Each jaw of a robot gripper needs a plate that ties its guide carriages, finger and drive together. Two go in each gripper, so 2,000 a year.

Datum: x 0 on the carriages' top faces, z 0 at the gripper's centre, with the jaw open. Two carriages, 32 wide and 59 long, sit at y ±24, z 75, each with M3 threads in a 25 mm square. A 12 mm wide finger stands on the outer face at y 0, with M5 threads at z 58.5 and 68.5. An end plate closes against us at z 150; its M4 holes are at x 5, y ±11 and ±33.

The jaw moves 35 mm toward the centre and its partner does the same, so stay outside z 35. The finger's pad pushes with 415 N at x 97. The drive pulls the end plate at x -42.5.

The plate carries bending from the finger on one side and from the drive at its end, yet it moves, so it should be light. It is milled from 6061-T6 flat bar, 104 x 84 x 10 mm, and drilled from two sides.

The end plate's screws set the thickness: M4 threads in the edge leave 3 mm of metal on each side. The drive pulls 42.5 mm behind the seat and pries the end plate about the slider's edge, 5 mm from the screws. That is 415 x 42.5 / 5 / 4 = 880 N a screw, well within an M4.

The eight carriage screws have counterbores 4 mm deep, which put their heads below the surface. The finger's screws come from behind; their heads fit in the 16 mm gap between the carriages and leave the outer face clear.

The inner end is at z 46, within 0.5 mm of the carriages' ends. With both jaws closed, 22 mm remain between the two sliders.

CAD program (OpenSCAD, mm):

```openscad
/*
Jaw slider.

x counts from the gripper's mounting face, so the brief's x 0 is x 96 here; y and z are the brief's.
*/

$fn = 96;

eps = 0.01;

// By screw diameter
PITCH = [[3, 0.5], [4, 0.7], [5, 0.8], [6, 1], [8, 1.25], [10, 1.5]];
TAP_DRILL = [[3, 2.5], [4, 3.3], [5, 4.2], [6, 5], [8, 6.8], [10, 8.5]];
CLEARANCE = [[3, 3.4], [4, 4.5], [5, 5.5], [6, 6.6], [8, 9], [10, 11]];
COUNTERBORE = [[3, 6.5], [4, 8], [5, 10], [6, 11], [8, 15], [10, 18]];
DRILL_POINT = 140;

BODY_FRONT = 80;
RAILS_Y = [-24, 24];
CARRIAGE_H = 16;
CARRIAGE_Z = 75;
CARRIAGE_HOLES = [25, 25];
SLIDER_T = 10;
SLIDER_W = 84;
SLIDER_IN = 46;
JAW_END = 150;
END_PLATE_T = 6;
SLIDER_X = BODY_FRONT + CARRIAGE_H;

function point_of(diameter) = diameter / 2 / tan(DRILL_POINT / 2);

function thread_depth(d, length, grip) = ceil(length - grip + 1.5 * lookup(d, PITCH));

// How much deeper than its thread a blind hole is drilled.
function under_thread(d) = ceil(4 * lookup(d, PITCH)) / 2;

// The holes have the seat of the screw's head at z 0 and the screw along -z.
// grip: from the head to the first thread.

// sink: the height of a counterbore over the head's seat.
module clearance_hole(d, grip, sink = 0) {
    translate([0, 0, -grip - eps])
        cylinder(h = grip + 2 * eps, d = lookup(d, CLEARANCE));
    if (sink > 0)
        cylinder(h = sink + eps, d = lookup(d, COUNTERBORE));
}

module tapped_hole(d, length, grip) {
    r = d / 2;
    core = lookup(d, TAP_DRILL) / 2;
    top = -grip;
    end = top - thread_depth(d, length, grip);
    drill_end = end - under_thread(d);
    rotate_extrude()
        polygon([
            [0, drill_end - point_of(2 * core)],
            [core, drill_end],
            [core, end],
            [r, end],
            [r, top + eps],
            [0, top + eps]
        ]);
}

module carriage_screw_holes() {
    for (y = RAILS_Y, i = [-1, 1], j = [-1, 1])
        translate([
            SLIDER_X + 6,
            y + j * CARRIAGE_HOLES[1] / 2,
            CARRIAGE_Z + i * CARRIAGE_HOLES[0] / 2
        ])
            rotate([0, 90, 0])
                clearance_hole(d = 3, grip = 6, sink = 4);
}

module finger_screw_holes() {
    for (z = [58.5, 68.5])
        translate([SLIDER_X, 0, z])
            rotate([0, -90, 0])
                clearance_hole(d = 5, grip = SLIDER_T);
}

module end_plate_screw_holes() {
    for (y = [-33, -11, 11, 33])
        translate([SLIDER_X + SLIDER_T / 2, y, JAW_END + END_PLATE_T])
            tapped_hole(d = 4, length = 16, grip = END_PLATE_T);
}

module slider() {
    difference() {
        translate([SLIDER_X, -SLIDER_W / 2, SLIDER_IN])
            cube([SLIDER_T, SLIDER_W, JAW_END - SLIDER_IN]);
        carriage_screw_holes();
        finger_screw_holes();
        end_plate_screw_holes();
    }
}

slider();
```
